- Closes most of the back of an electrical cabinet. Behind it are servo drives at 220 V, fuses and relays, and a fitter takes it off for every fault.
- Datum: floor z = 0, cabinet middle x = 0. It lies flat on the frame's rear face, which reaches from x −525 and from z 80 to 720.
- M5 threads in the frame: x −440, −230, 0 and 230, at z 105 and 695.
- A separate panel begins at x 262, and another above at z 716.
- Three servo drives stand at x −320, −240 and −160, z 495, their fronts about 160 behind the cover. They need air; two fans in the cabinet's sides move it.
- Fingers must not reach live parts.

This gets handled often, so it should be light, flat and free of anything that ties it to the machine: no wires, no devices. A sheet of DC01, 1.2 mm thick, laser cut and powder coated, is enough, as the frame backs three of its edges. Laser cutting leaves the edges sharp, and the fitter grips them each time, so the whole outline is broken by 0.3 mm on both faces before it is coated.

It measures 773 x 622 mm. That leaves 4 mm to each neighbouring panel, so it comes off without touching them, and 10 mm of frame showing at the outer edge. Eight screws hold it. Their holes are 6.6 mm for M5, to take up what the welded frame is out. Plain screw heads would sit on the powder coat and not surely earth the cover, so a loose 220 V lead could make it live. Under each head goes a toothed M5 washer, which cuts through the coat and joins the cover to the earthed frame without a wire. Its teeth are on the outside, 10 mm across, as inner ones would hang over the 6.6 mm hole. The washers must go back with the screws each time.

Air passes where the heat is. Two columns of ten slots sit level with the drives, at x −322.5 and −202.5. Each slot is 90 x 5 mm, which makes about 89 cm² in all. A finger can't enter 5 mm, and the drives are 160 mm further in. The strips between the slots are 5 mm wide.

The model, in CadQuery:

```python
"""Rear cover."""

import cadquery as cq

FRAME_HOLE = 6.6
THIN = 1.2
THICK = 2
EDGE_BREAK = 0.3  # on cut edges that a hand meets, milled before the coat
WIDTH = 1050
TUBE = 50
BASE_Z = 80  # room for the casters
FRAME_TOP = 720
HALF = WIDTH / 2
LOW_RAIL_Z = BASE_Z + TUBE / 2
TOP_RAIL_Z = FRAME_TOP - TUBE / 2
REAR_HOLES, REAR_SPLIT = (-440, -230, 0, 230, 290, 440), 260  # the rear cover lies left of the split, the service panel right of it
COVER_MARGIN, COVER_R = 10, 4
CABINET_COVER_Z = (BASE_Z + COVER_MARGIN, FRAME_TOP - 8)
SLOT_W = 5
SLOT_PITCH = 10
MAINS_Z = 495


def mean(pair):
    return sum(pair) / 2


def span(pair):
    return pair[1] - pair[0]


REAR_SCREWS = [(x, z) for x in REAR_HOLES for z in (LOW_RAIL_Z, TOP_RAIL_Z)]


def make_rear_cover():
    """No wire is tied to it; behind it lie the breaker, the fuses, the relays and the drives."""
    cover_x = (COVER_MARGIN - HALF, REAR_SPLIT - THICK)
    return (
        cq.Workplane("XZ")
        .pushPoints([(mean(cover_x), mean(CABINET_COVER_Z))])
        .rect(span(cover_x), span(CABINET_COVER_Z))
        .extrude(-THIN)
        .edges("|Y")
        .fillet(COVER_R)
        .faces("<Y or >Y")
        .edges()
        .chamfer(EDGE_BREAK)
        .pushPoints([p for p in REAR_SCREWS if p[0] < REAR_SPLIT])
        .circle(FRAME_HOLE / 2)  # toothed washers under the screw heads earth the cover
        .cutBlind(-THIN)
        .center(-HALF / 2, MAINS_Z)
        .rarray(120, SLOT_PITCH, 2, 10)
        .slot2D(90, SLOT_W)
        .cutBlind(-THIN)
    )


result = make_rear_cover()
```
